On a water monitor a pipe spigot slews 10° each way in a bearing housing. A fixed flange above the bearings must seal the spigot and carry the water inlet. Heights count from the housing's top face.

- Housing: 109.98 mm bore, six M8 threads on a 125 mm circle, and a 3 mm drain hole through its wall at −6, midway between two of the threads.
- The sealed bearings' outer rings end at −9, and the flange holds them down. A circlip of 94 mm and its shim turn with the spigot between −9 and −5.5.
- Spigot: 85.02 mm in diameter, ending at +8. Its O-ring sits between 0 and +4.15.
- The inlet flange rests at +15, with a pilot 85.1 mm across and 6 long. An 88 × 3 O-ring seals that face.
- The deck opening round it is 156 mm.
- Water at 1.4 MPa. Any leak must run out, not into the bearings.
- 120 a year.

An O-ring turns in this bore under fire water, so the bore must not rust or pit. I turn the flange from hollow 304 bar.

The 109.9 mm pilot reaches 9 mm into the housing and ends on the bearings' outer rings. Pilot and sealing bore are cut in one chucking, so the O-ring is squeezed evenly. The bore is 85.2 mm; it clears the spigot and also centres the inlet's pilot from above.

Inside the pilot a recess of 103 mm, 5 deep, leaves the circlip free to turn. Six 3 mm weep holes at −6, 60° apart, lead from this recess through the pilot's wall. One of them meets the housing's drain, so what passes the seal runs out above the bearings. The holes' lower edges lie 1.5 mm above them, so a puddle stays behind, and only the bearings' own seals keep it out.

There are six because the flange can be screwed on in six positions, and with a single weep hole the pilot's wall would shut the drain in five of them. Now the fitter can't get it wrong.

The flange is 148 mm across, inside the deck opening, with six 9 mm holes for five screws and a stud that clamp inlet, flange and housing together. A raised face of 140 mm carries the inlet, and a recess 94 across and 2.3 deep takes its O-ring.

The part in CadQuery (millimetres):

```python
"""Seal flange. z = 0 lies 1 mm above the housing's top face."""

import cadquery as cq

BEARINGS = {"71817": (85, 110, 13)}
FLANGE_D = 148
FLANGE_PCD = 125
FLANGE_Z = 14
RAISED_FACE = 3
WEEP_D = 3
WEEP_Z = -7
WEEP_ANGLE = -60
SWIVEL_D = 85
FACE_SEAL = (94, 2.3)
SLEW_BEARING_Z = -36
SLEW_TOP = -1


def weep_hole(angle):
    """What passes the slew seal runs out here, above the bearings."""
    return (
        cq.Workplane("YZ", origin=(0, 0, WEEP_Z))
        .circle(WEEP_D / 2)
        .extrude(FLANGE_D / 2)
        .rotate((0, 0, 0), (0, 0, 1), angle)
    )


SHIM_Z = SLEW_BEARING_Z + 2 * BEARINGS["71817"][2]

edge = 1
spigot_r = 109.9 / 2
flange_r = FLANGE_D / 2
raised_r = (FLANGE_D - 8) / 2
shoulder_z = FLANGE_Z - RAISED_FACE
recess_r = 103 / 2
recess_z = SHIM_Z + 5
bore_r = (SWIVEL_D + 0.2) / 2
seal_r = FACE_SEAL[0] / 2
seal_z = FLANGE_Z - FACE_SEAL[1]

# Half section of (radius, z). Outer corners are chamfered.
flange = (
    cq.Workplane("XZ")
    .polyline([
        (spigot_r - edge, SHIM_Z), (spigot_r, SHIM_Z + edge),
        (spigot_r, SLEW_TOP),
        (flange_r - edge, SLEW_TOP), (flange_r, SLEW_TOP + edge),
        (flange_r, shoulder_z - edge), (flange_r - edge, shoulder_z),
        (raised_r, shoulder_z),
        (raised_r, FLANGE_Z - edge), (raised_r - edge, FLANGE_Z),
        (seal_r, FLANGE_Z),
        (seal_r, seal_z),
        (bore_r + edge, seal_z), (bore_r, seal_z - edge),
        (bore_r, recess_z + edge), (bore_r + edge, recess_z),
        (recess_r, recess_z),
        (recess_r, SHIM_Z + edge), (recess_r + edge, SHIM_Z),
    ])
    .close()
    .revolve(360, (0, 0, 0), (0, 1, 0))
    .faces(">Z")
    .workplane(origin=(0, 0, FLANGE_Z))
    .polarArray(FLANGE_PCD / 2, 30, 360, 6)
    .hole(9)
)

for i in range(6):  # one meets the housing's drain, whichever way the flange is screwed on
    flange = flange.cut(weep_hole(WEEP_ANGLE + 60 * i))

result = flange
```
